Under the deck of a floor cleaning robot, this bracket holds the fixed ends of the links that raise the squeegee.

- Datum: the deck's underside on the centre line, at the front edge of the room for the bracket; x left, y rear, z up. The deck is 4 mm steel, reached with a driver only from above.
- Two axles of 8 mm run along x at y 44, z −30 and z −60. Link arms turn on them outside x ±74.7, with bush flanges of 1 mm on their inner sides.
- A lift actuator passes through the deck within x −54 to 28 and y −9 to 29; its body fills x −48 to 15.
- Room: y 0 to 60.
- Worst load: the squeegee snags and is pulled rearward with 340 N at floor level, 146 mm below the deck and 300 mm to one side.
- Wet, with detergent.
- 3,000 a year.

Both axles need support on each side, close to the link arms. One inverted U does this: 146 mm wide, bent from 3 mm S355 and zinc-plated. Holes of 8.2 mm go through both cheeks.

The snag sets the foot. Its offset puts 340 × 300 / 146 = 700 N on one cheek, and half the pull adds 170 N. At 146 mm below the deck that is about 127 N·m, if the squeegee's carrier does nothing to spread it. The foot is therefore 58 mm long, with two rows of M5 screws 40 mm apart. Pivoting on its rear edge, it loads the front screw on that side with about 2.4 kN.

The screws stand 9 mm from the cheeks' inner faces, which keeps the lever on the foot short. They come from above into clinch nuts. The foot's middle is open at the front, 102 mm wide and 30 mm deep, for the actuator. The cheeks taper toward the lower axle, where less depth is needed.

The part in OpenSCAD (millimetres):

```openscad
// Lift bracket. The origin lies on the floor under the drive axle; the brief's datum is at (0, -24, 146).

$fn = 96;
eps = 0.01;

SHEET = 3;  // frame sheet
DECK_LOW = 146;
LINK_Z = [86, 116];
CHEEK_X = 73;
PIN_D = 8;
SQUEEGEE_PIVOT = 20;
LIFT_FOOT = [-24, SQUEEGEE_PIVOT + 14];  // the rear lift's bracket reaches forward on both sides of the actuator, to bear a squeegee that snags
LIFT_SCREW_X = 61;
CLINCH_HOLE = 6.4;

front = LIFT_FOOT[0];
rear = LIFT_FOOT[1];
low = LINK_Z[0] - 14;
neck = DECK_LOW - 12;
notch = LIFT_SCREW_X - 10;

// A rectangle with its two upper corners rounded.
module arch(half, bottom, top, r) {
    hull() {
        translate([-half, bottom]) square([2 * half, eps]);
        for (s = [1, -1]) translate([s * (half - r), top - r]) circle(r);
    }
}

// Bent sheet, with an inside radius of one thickness.
module channel() {
    translate([0, rear + eps, 0])
        rotate([90, 0, 0])
            linear_extrude(rear - front + 2 * eps)
                difference() {
                    arch(CHEEK_X, low - 1, DECK_LOW, 2 * SHEET);
                    arch(CHEEK_X - SHEET, low - 2, DECK_LOW - SHEET, SHEET);
                }
}

// The outline of the cheeks, y across and z up.
module cheek() {
    toe = SQUEEGEE_PIVOT - 8;
    slope = atan2(neck - low, toe - front);
    neck_r = 6;
    foot_r = 12;
    hull() {
        translate([front, DECK_LOW]) square([rear - front, 1]);
        translate([front + neck_r, neck + neck_r * tan((90 - slope) / 2)]) circle(neck_r);
        translate([toe + foot_r * tan(slope / 2), low + foot_r]) circle(foot_r);
        translate([rear - foot_r, low + foot_r]) circle(foot_r);
    }
}

module axle_holes(y) {
    for (z = LINK_Z)
        translate([-CHEEK_X - 1, y, z])
            rotate([0, 90, 0])
                cylinder(d = PIN_D + 0.2, h = 2 * CHEEK_X + 2);
}

// The holes for the sheet's nuts.
module clinched() {
    for (x = [LIFT_SCREW_X, -LIFT_SCREW_X], y = [front + 8, rear - 10])
        translate([x, y, DECK_LOW - SHEET - eps])
            cylinder(d = CLINCH_HOLE, h = SHEET + 2 * eps);
}

difference() {
    intersection() {
        channel();
        rotate([90, 0, 90])
            linear_extrude(2 * CHEEK_X + 2, center = true)
                cheek();
    }

    // for the actuator
    translate([0, 0, DECK_LOW - SHEET - eps])
        linear_extrude(SHEET + 2 * eps)
            offset(r = 6) offset(delta = -6)
                translate([-notch, front - 10])
                    square([2 * notch, SQUEEGEE_PIVOT - 14 - (front - 10)]);

    axle_holes(SQUEEGEE_PIVOT);
    clinched();
}
```
